The encoder chamber at the back of a servo motor needs a removable cover that keeps dust out. Set z = 0 at the rim of the end shield, with z pointing away from the motor.

The rim is 92.7 mm across, but wider round its screw holes, and has an 87 mm bore, 5.5 mm deep, and four 2.3 mm holes at (±33.3, ±33.3) for 2.9 mm tapping screws. Inside, the encoder is 36.8 mm across and reaches z = 0.9. A nut 15 mm across reaches z = 5.4, and the end of the turning shaft z = 6.2. Nothing may touch them at 5000 rpm.

The chamber may reach 109 °C. The cover carries no load beyond handling and the squeeze of its seal. It comes off for service. Yearly number: 8,000.

A thin domed lid with four screw lugs is a plain two-part die casting, so I make it in A380 and turn only what seals.

The joint face and an 86.94 mm pilot are turned. The pilot carries a groove for a 1.5 mm O-ring, squeezed 21% in the 87 mm bore. This radial seal doesn't depend on how hard the four small screws are tightened.

The plate is 3 mm thick, with lugs round the 3.4 mm screw holes. A flat lid would hit the shaft at z = 6.2, so a dome rises to 10 mm. Its inside is at 7.5 mm, which leaves 1.3 mm over the shaft end. The dome's side is 2.7 to 2.8 mm thick and its top 2.5 mm, or 2.1 mm under the shallow recess.

The dome's side stays steep up to 8 mm, so the lathe's jaws can grip it while the pilot is turned.

The model, in CadQuery:

```python
"""Rear cover."""

import math
import cadquery as cq

FRAME = 98.3
SHIELD_L = 35
STOCK = 0.5  # on the machined faces of the die castings
SPIGOT_L = 5
GROOVE_W = 2.2
GROOVE_DEPTH = 1.15
GROOVE_AT = 2.4
LEAD_IN = 0.5
POCKET_R = 36
DRUM_R, DRUM_DRAFT = 48, 2.7
COVER_T, COVER_H, COVER_WALL, COVER_PILOT_D, DOME_R, DOME_TOP_R = 3, 10, 2.5, 86.94, 33.5, 30.5
DOME_BAND = 8  # the dome is steep to this height, for the lathe's jaws
COVER_SCREW_AT = 33.3
COVER_BOSS_R = 4
COVER_HOLE = 3.4
COVER_RIM = DRUM_R - (SHIELD_L + STOCK) * math.tan(math.radians(DRUM_DRAFT))


def outline(corners, plane="XY"):
    """A closed outline through (u, v) corners; a third number rounds that corner."""
    points = [cq.Vector(c[0], c[1]) for c in corners]
    wire = cq.Workplane(plane).moveTo(points[0].x, points[0].y)
    for i in range(1, len(corners)):
        corner = points[i]
        if len(corners[i]) == 3:
            back = (points[i - 1] - corner).normalized()
            ahead = (points[(i + 1) % len(points)] - corner).normalized()
            length = corners[i][2] / math.tan(back.getAngle(ahead) / 2)
            start, end = corner + back * length, corner + ahead * length
            wire = wire.lineTo(start.x, start.y).tangentArcPoint((end.x, end.y), relative=False)
        else:
            wire = wire.lineTo(corner.x, corner.y)
    return wire.close()


def spun(corners):
    """A half section through (radius, z) corners, revolved about z."""
    return outline(corners, "XZ").revolve(360, (0, 0, 0), (0, 1, 0))


def spigot_line(d, root, way):
    """The outside of a spigot from its root, with the O-ring's groove and a lead-in."""
    r, low = d / 2, d / 2 - GROOVE_DEPTH
    steps = [(r, 0), (r, GROOVE_AT - GROOVE_W / 2), (low, GROOVE_AT - GROOVE_W / 2), (low, GROOVE_AT + GROOVE_W / 2),
             (r, GROOVE_AT + GROOVE_W / 2), (r, SPIGOT_L - LEAD_IN), (r - LEAD_IN, SPIGOT_L)]
    return [(radius, root + way * along) for radius, along in steps]


COVER_SCREWS = [(x * COVER_SCREW_AT, y * COVER_SCREW_AT) for x in (1, -1) for y in (1, -1)]


def turned(x, y, angle):
    """The point (x, y) turned about the centre by an angle in degrees."""
    a = math.radians(angle)
    return x * math.cos(a) - y * math.sin(a), x * math.sin(a) + y * math.cos(a)


def cover_plate(rim, blend):
    """The plate's outline: a disc with four screw bosses, blended into its rim."""
    boss_at = COVER_SCREW_AT * math.sqrt(2)
    side = COVER_BOSS_R
    foot = math.sqrt((rim + blend) ** 2 - (side + blend) ** 2)
    rim_x, rim_y = (v * rim / (rim + blend) for v in (foot, side + blend))
    wire = cq.Workplane("XY", origin=(0, 0, -STOCK)).moveTo(*turned(foot, -side, 45))
    for angle in (45, 135, 225, 315):
        wire = (
            wire.lineTo(*turned(boss_at, -side, angle))
            .tangentArcPoint(turned(boss_at, side, angle), relative=False)
            .lineTo(*turned(foot, side, angle))
            .tangentArcPoint(turned(rim_x, rim_y, angle), relative=False)
            .tangentArcPoint(turned(rim_x, -rim_y, angle + 90), relative=False)
            .tangentArcPoint(turned(foot, -side, angle + 90), relative=False)
        )
    return wire.close()


def cover_casting():
    rim, nose, inside = COVER_RIM, -SPIGOT_L - STOCK, COVER_H - COVER_WALL
    pilot = COVER_PILOT_D / 2
    dome = spun([(0, nose), (pilot + 0.4, nose), (pilot + 0.7, -STOCK, 0.6), (rim - 1, -STOCK), (rim - 1, COVER_T),
                 (DOME_R, COVER_T, 0.8), (DOME_R - 0.2, DOME_BAND, 1), (DOME_TOP_R, COVER_H, 2), (0, COVER_H)])
    hollow = spun([(0, nose), (pilot - 3, nose), (pilot - 3.5, 0, 1), (DOME_R - COVER_WALL, 0, 2),
                   (DOME_R - COVER_WALL - 0.5, inside, 2.5), (0, inside)])
    recess = cq.Workplane("XY", origin=(0, 0, COVER_H)).circle(DOME_TOP_R - 5).extrude(-0.4)
    holes = (
        cq.Workplane("XY", origin=(0, 0, -STOCK))
        .pushPoints(COVER_SCREWS)
        .circle(COVER_HOLE / 2)
        .extrude(COVER_T + STOCK, taper=-3)
    )
    return (
        cover_plate(rim, 0.8)
        .extrude(COVER_T + STOCK, taper=3)
        .union(dome)
        .cut(hollow)
        .cut(recess)
        .cut(holes)
    )


cover = cover_casting().cut(
    spun([(FRAME, 0), *spigot_line(COVER_PILOT_D, 0, -1), (POCKET_R, -SPIGOT_L), (POCKET_R, -10), (FRAME, -10)])
)

result = cover
```
